The liner closes the open front of a drone's nose cowl around the moving camera. It carries two lamps and ties the cowl to the upper shell. x runs across from the centre, z up from the floor.

- Cowl: its front edge rakes back 0.5 mm per mm downward. Inside, the roof is at about z 72.5 and the width about 53 mm at z 61. Below z 55.5 the edge recedes at 45°.
- Camera: keep an arch clear, 19.5 mm to each side at z 51 and 14 mm at z 64.5, its top, with upper corners rounded to 3 mm.
- Lamps: lit faces 2.2 x 12 mm at x ±23.3, z 59.5, leaning 11°, on lenses with a shoulder of 2.8 x 12.6 mm. Each has a small board behind.
- Shell: two lugs at x ±10, z 71, their front faces 20.7 mm behind the cowl's edge there.

Outdoor use, light handling loads. 20,000 a year.

This is a dark face plate with everything else growing out of it, so I mould it in PC-ABS, drawn fore and aft. The plate sits 1.7 mm behind the cowl's edge, which hides the joint. It is 1.5 mm thick fore and aft, about 1.34 mm square to the rake, and turns back at 45° below to follow the cheeks, there only 0.3 mm behind the edge.

Along the roof a flange about 1 mm thick runs back to 6 mm behind the edge and gives the bond to the cowl some area. Around the camera's arch I put a collar, 1.1 mm thick behind the plate and 1.0 to 1.3 mm ahead of it. It stiffens the cut edge and stays outside the room asked for. Its outer face narrows by 1° both ways from the plate; one taper from end to end would undercut the 2.1 mm that stands ahead of the plate by 0.04 mm.

Each lamp gets a window of its own width with a low raised frame, whose ledge laps the lens shoulder by at least 0.2 mm all round. The window is cut straight fore and aft, and its top ends 0.4 mm lower than the lamp's outline; at full height it would run 0.1 mm past the shoulder there. At the foot the 45° cut goes round the ledge, which it would otherwise lower by up to 0.3 mm. Either gap would let water reach the board. The ledge stands up to 0.4 mm proud of the cut face there, still behind the front of the lens. Two bosses, 3.6 mm across at their ends, reach back to within 0.1 mm of the shell's lugs. Their 1.36 mm holes take 1.7 mm thread-forming screws from behind.

CAD program (CadQuery, mm):

```python
"""Nose liner. x and z as in the brief; y runs rearward, and the cowl's edge is at y -99.5 at z 74."""

import math
import cadquery as cq

WALL = 1.3
DRAFT = 1.5
GLUE = 0.05
BROW_Z = 74                                                 # raked sections have their y at this height
COWL_JOINT = (-78.5, 0.25, 80.2, 23, 78.9, 1.2, 31, 66.5, 5)
NOSE = [(-99.5, 0.5, 73.9, 21.6, 73.5, 1.9, 28, 61, 5, 47.6), (-98, 0.49, 75.1, 21.9, 74.6, 1.8, 28.7, 61.6, 5, 47),
        (-93, 0.43, 76.9, 22.3, 76.1, 1.6, 29.5, 63, 5, 46.4), (-86, 0.34, 78.7, 22.7, 77.6, 1.4, 30.3, 64.8, 5, 45.9), (*COWL_JOINT, 45.4)]
ARCH = [(21.5, 40, 0), (20, 51, 10), (14.3, 65, 3)]         # front view of the gimbal bay, one side
LINER_SET, LINER_DEPTH, ARCH_DEPTH = 1.7, 6, 4.3
LAMP_X, LAMP_Z, LAMP_LEAN, LAMP_W, LAMP_H = 23.3, 59.5, 11, 2.2, 12
CHIN_Z, CHIN_SET = 55.5, 0.3                                # below it the cheeks recede at 45 degrees, for the panning camera
NOSE_SCREW = (10, 71)                                       # x and z, in line with the shell's lugs
SMALL_SCREW = (1.7, 5)
PILOT = 0.8


def tan(degrees):
    return math.tan(math.radians(degrees))


def eased(rows, count):
    """Rows at even steps, on curves that pass through the given ones and never overshoot them."""
    steps = [math.hypot(b[0] - a[0], 0.6 * max(abs(v - u) for u, v in zip(a[1:], b[1:]))) for a, b in zip(rows, rows[1:])]
    rates = [[(v - u) / h for u, v in zip(a, b)] for a, b, h in zip(rows, rows[1:], steps)]
    slopes = [rates[0], *([2 * p * q / (p + q) if p * q > 0 else 0 for p, q in zip(a, b)] for a, b in zip(rates, rates[1:])), rates[-1]]
    out = []
    for i in range(count):
        s, k = i * sum(steps) / (count - 1), 0
        while k < len(steps) - 1 and s > steps[k]:
            s, k = s - steps[k], k + 1
        t, h = s / steps[k], steps[k]
        out.append([(1 + 2 * t) * (1 - t) ** 2 * a + t * (1 - t) ** 2 * h * p + t * t * (3 - 2 * t) * b + t * t * (t - 1) * h * q
                    for a, b, p, q in zip(rows[k], rows[k + 1], slopes[k], slopes[k + 1])])
    return out


def inset(half, before, after, run, wall):
    """A half section moved in by wall, measured square to the skin that runs from the section before to the one after."""
    lines = []
    for k, (a, b) in enumerate(zip(half, half[1:])):
        n = cq.Vector(b[1] - a[1], a[0] - b[0]).normalized()
        slope = sum((after[j][0] - before[j][0]) * n.x + (after[j][1] - before[j][1]) * n.y for j in (k, k + 1)) / (2 * run)
        lines.append((n, wall * min(math.hypot(1, slope), 1.8)))
    out = [(0, half[0][1] + lines[0][1] / lines[0][0].y, 0)]
    for (u, v, blend), (n, d), (m, e) in zip(half[1:], lines, lines[1:]):
        shift = (n + m) * ((d + e) / 2 / (1 + n.dot(m))) + (n - m) * ((d - e) / 2 / max(1 - n.dot(m), 0.3))
        out.append((u + shift.x, v + shift.y, blend and max(blend - 0.8 * wall * (n - m).Length / (n + m).Length, 0.8)))
    n, d = lines[-1]
    return [*out, (0, half[-1][1] + d / n.y, 0)]


def smooth(poles):
    """The even cubic curve drawn by its poles, as a spline through its knots."""
    last = len(poles) - 3
    knots = [poles[0]]
    for k, (p, q, r) in enumerate(zip(poles[1:], poles[2:], poles[3:-1]), 1):
        before, after = min(k, 2), min(last - k, 2)
        knots.append((p + (q - p) * (before / (before + 1)) + q + (r - q) * (1 / (after + 1))) * 0.5)
    knots.append(poles[-1])
    tangents = [(poles[1] - poles[0]) * 3, (poles[-1] - poles[-2]) * 3]
    return cq.Edge.makeSpline(knots, tangents=tangents, parameters=[float(k) for k in range(last + 1)], scale=False)


def raked(row, x, z):
    return cq.Vector(x, row[0] + row[1] * (BROW_Z - z), z)


def section(half, row):
    """A symmetric outline from the corners (across, up, blend) of one half, which start on the centre line."""
    poles = [half[0][:2]]
    for a, b, c in zip(half, half[1:], half[2:]):
        toward = lambda p: tuple(b[i] + (p[i] - b[i]) * min(b[2] / math.dist(p[:2], b[:2]), 0.48 if p[2] else 0.9) for i in (0, 1))
        poles += [toward(a), b[:2], toward(c)] if b[2] else [b[:2]]
    poles.append((1, half[-1][1]))
    points = [raked(row, -u, v) for u, v in poles[:0:-1]] + [raked(row, u, v) for u, v in poles]
    return cq.Wire.assembleEdges([smooth(points), cq.Edge.makeLine(points[-1], points[0])])


def back(rake, top, crease_x, crease_z, full, side_x, side_z, blend, foot_z):
    """Ridge, crease, flank, shoulder and skirt of the cowl."""
    lean = tan(DRAFT) + 0.8 * rake * (NOSE[0][1] - rake)    # the cheeks flare a little to leave the mould
    out = cq.Vector(crease_z - side_z, side_x - crease_x).normalized() * full
    return [(0, top, 0), (crease_x, crease_z, 3), ((crease_x + side_x) / 2 + out.x, (crease_z + side_z) / 2 + out.y, 0),
            (side_x, side_z, blend), (side_x + (side_z - foot_z) * lean, foot_z, 0)]


def nose(wall, count=12):
    """The room inside a nose shell of that thickness."""
    rows = eased(NOSE, count)
    halves = []
    for row in rows:
        half = back(*row[1:])
        halves.append([*half[:-1], (*half[-1][:2], 7), (0, row[-1], 0)])
    near = [(max(k - 1, 0), min(k + 1, count - 1)) for k in range(count)]
    inner = [inset(half, halves[a], halves[b], rows[b][0] - rows[a][0], wall) for half, (a, b) in zip(halves, near)]
    return cq.Workplane(obj=cq.Solid.makeLoft([section(half, row) for half, row in zip(inner, rows)]))


def outline(corners, grow=0.0, plane="XY", height=0.0):
    """A closed wire from corners (u, v) or (u, v, radius), moved out all round by grow."""
    points = [cq.Vector(c[0], c[1]) for c in corners]
    way = math.copysign(1, sum(a.cross(b).z for a, b in zip(points, points[1:] + points[:1])))
    marks = []
    for k, (p, c) in enumerate(zip(points, corners)):
        a, b = (p - points[k - 1]).normalized(), (points[(k + 1) % len(points)] - p).normalized()
        p = p + cq.Vector(a.y + b.y, -a.x - b.x) * (way * grow / (1 + a.dot(b)))
        radius = max(c[2] + grow * way * math.copysign(1, a.cross(b).z), 0.15) if c[2] else 0
        cut = radius * (b - a).Length / (b + a).Length
        marks.append((p - a * cut, p + (b - a).normalized() * (math.hypot(radius, cut) - radius), p + b * cut) if radius else (p, None, p))
    wire = cq.Workplane(plane).workplane(offset=height).moveTo(marks[-1][2].x, marks[-1][2].y)
    for start, middle, finish in marks:
        wire = wire.lineTo(start.x, start.y)
        if middle is not None:
            wire = wire.threePointArc((middle.x, middle.y), (finish.x, finish.y))
    return wire.close().val()


def prism(corners, start, finish, draft, grow=0.0, plane="XY"):
    """The outline carried along the plane's normal from start to finish, narrowing by draft on the way."""
    first = outline(corners, grow, plane, start)
    last = outline(corners, grow - abs(finish - start) * tan(draft), plane, finish)
    return cq.Workplane(obj=cq.Solid.makeLoft([first, last], True))


def oblong(u0, u1, v0, v1, radius):
    return [(u0, v0, radius), (u1, v0, radius), (u1, v1, radius), (u0, v1, radius)]


def both(half):
    """A whole outline from its +u half."""
    return [*half, *((-c[0], *c[1:]) for c in half[::-1])]


def block(x0, x1, y0, y1, z0, z1):
    return cq.Workplane("XY", origin=(x0, y0, z0)).box(x1 - x0, y1 - y0, z1 - z0, centered=False)


def across(points):
    """A side view (y, z) carried over the whole width."""
    return cq.Workplane("YZ").workplane(offset=-70).polyline(points).close().extrude(140)


def ahead_of(row, set_back=0.0):
    """All that lies ahead of a raked section."""
    return across([(raked(row, 0, z).y + set_back, z) for z in (0, 110)] + [(-160, 110), (-160, 0)])


def gimbal_bay(grow=0.0):
    return prism(both(ARCH), 105, 65, 1, grow=grow + 0.3, plane="XZ")


def before_chin(set_back=0.0):
    """All that lies ahead of the receding foot of the cheeks."""
    y = raked(NOSE[0], 0, CHIN_Z).y + set_back
    return across([(y + 20, CHIN_Z - 20), (y - 20, CHIN_Z + 20), (y - 20, CHIN_Z - 20)])


def lamp_place(side):
    """On the liner's face: z forward and square to it, y up the lamp."""
    at = raked(NOSE[0], side * LAMP_X, LAMP_Z) + cq.Vector(0, LINER_SET, 0)
    return cq.Plane(at, (1, 0, 0), (0, -1, -NOSE[0][1])).rotated((0, 0, side * LAMP_LEAN))


def lamp_outline(side, grow, start, finish, draft):
    corners = oblong(-LAMP_W / 2, LAMP_W / 2, -LAMP_H / 2, LAMP_H / 2, LAMP_W / 2 - 0.1)
    return prism(corners, start, finish, draft, grow, lamp_place(side))


def lamp_window(side):
    """The lamp's outline carried straight fore and aft. Its top ends 0.4 lower, to stay under the lens's shoulder."""
    corners = oblong(-LAMP_W / 2, LAMP_W / 2, -LAMP_H / 2, LAMP_H / 2 - 0.4, LAMP_W / 2 - 0.1)
    wire = outline(corners, plane=lamp_place(side)).translate(cq.Vector(0, -3, 0))
    return cq.Workplane(obj=cq.Solid.extrudeLinear(wire, [], cq.Vector(0, 6, 0)))


def lamp_ledge(side):
    """What the 45 degree cut leaves standing under the lens's shoulder. It leans more than the rake, to leave the mould."""
    return lamp_outline(side, 1.1, 0, 1, 35)


def screw_boss(x, z):
    length = 100 - 77.4
    cone = cq.Solid.makeCone(1.8, 1.8 + length * tan(0.6), length, cq.Vector(x, -77.4, z), cq.Vector(0, -1, 0))
    return cq.Workplane(obj=cone)


face = NOSE[0]
room = nose(WALL + GLUE)
lamp_room = nose(WALL + 0.3)

liner = room.cut(ahead_of(face, LINER_SET))
liner = liner.intersect(ahead_of(face, LINER_SET + 1.5).union(before_chin(CHIN_SET + 1.9)))

rim = room.cut(nose(WALL + 1.1)).cut(ahead_of(face, LINER_SET + 1))
liner = liner.union(rim.intersect(ahead_of(face, LINER_DEPTH)).intersect(block(-30, 30, -110, -60, 68, 90)))

collar = prism(both(ARCH), 65, 105, 1, grow=1.7, plane="XZ").intersect(block(-30, 30, -110, -60, 50, 80))   # ahead of the plate it narrows forward
liner = liner.union(collar.intersect(ahead_of(face, LINER_SET + 1)).cut(ahead_of(face, -0.4)))

frame = gimbal_bay(1.1).intersect(block(-30, 30, -110, -60, 50, 80)).cut(ahead_of(face, LINER_SET + 0.5))   # behind it, rearward
gap = block(-10, 10, -110, -60, 60, 70).cut(ahead_of(face, LINER_SET + 1.5))
liner = liner.union(frame.intersect(ahead_of(face, ARCH_DEPTH)).cut(gap))

for side in (1, -1):
    pocket = lamp_outline(side, 2.7, -0.3, 1.3, 35).cut(lamp_outline(side, 0.7, 0.8, 2, -35))
    liner = liner.union(pocket.intersect(lamp_room))
    x, z = side * NOSE_SCREW[0], NOSE_SCREW[1]
    liner = liner.union(screw_boss(x, z).cut(ahead_of(face, LINER_SET + 0.5)))
    pilot = cq.Workplane("XZ", origin=(x, -77, z)).circle(PILOT * SMALL_SCREW[0] / 2).extrude(9)
    liner = liner.cut(pilot).cut(lamp_window(side))

liner = liner.cut(gimbal_bay()).cut(before_chin(CHIN_SET).cut(lamp_ledge(1)).cut(lamp_ledge(-1)))

result = liner
```
